We need the hinge pin on which a robot vacuum's wheel arm swings through 25 degrees. It goes in from one side and must stay put for the robot's life, yet a punch from the far end should be able to drive it out.

Depths count from the seat under its head, in a plastic bracket:

- 1.5 to 5.7 mm: a 3.26 mm bore that may grip the pin; above it the bore widens to 3.5
- 7.25 to 10.45: first cheek, bore 3.06
- 10.7 to 36.2: the arm's plastic eye, bore 3.10, which turns on the pin
- 36.45 to 39.65: second cheek, bore 3.06

The head's recess is 4.4 mm across. A knock on the wheel puts about 430 N across the pin, shared by the two cheeks. Floors are dusty and sometimes damp. Quantity: 400,000 a year.

At 400,000 a year, a headed pin from wire wastes almost nothing, while turning would cut the whole shank down from head size. Boron steel 23MnB4 heads well and is then hardened and tempered. Zinc plating covers damp floors.

The shank is 3 mm, which leaves 0.1 mm of play in the eye. Half the knock, 215 N, on its 7.1 mm² is 30 MPa in shear.

Only the neck under the head holds the pin: 3.3 mm, knurled, and 5.7 mm long. It is 0.04 mm tight in its bore over a little more than 4 mm, and the rest of the pin slides in freely.

With a length of 42 mm the full diameter passes right through the second cheek, and the tapered tip lies beyond it. The taper also finds the holes during assembly. The head is 4.2 mm across and 1 mm high, with a chamfered edge.

The part in CadQuery (millimetres):

```python
"""Pivot pin. Its origin lies under the head; the neck is knurled."""

import cadquery as cq

PIVOT_HEAD_D = 4.2
PIVOT_HEAD_H = 1
PIVOT_D = 3
PIVOT_L = 42
PIVOT_NECK_D = 3.3
PIVOT_NECK_L = 5.7
PIVOT_PROFILE = [(0, -PIVOT_L), (PIVOT_D / 2 - 0.35, -PIVOT_L), (PIVOT_D / 2, 0.7 - PIVOT_L), (PIVOT_D / 2, -PIVOT_NECK_L - 0.4),
                 (PIVOT_NECK_D / 2, -PIVOT_NECK_L), (PIVOT_NECK_D / 2, 0), (PIVOT_HEAD_D / 2, 0),
                 (PIVOT_HEAD_D / 2, PIVOT_HEAD_H - 0.25), (PIVOT_HEAD_D / 2 - 0.25, PIVOT_HEAD_H), (0, PIVOT_HEAD_H)]

pin = cq.Workplane("XZ").polyline(PIVOT_PROFILE).close().revolve(360, (0, 0, 0), (0, 1, 0))

result = pin
```
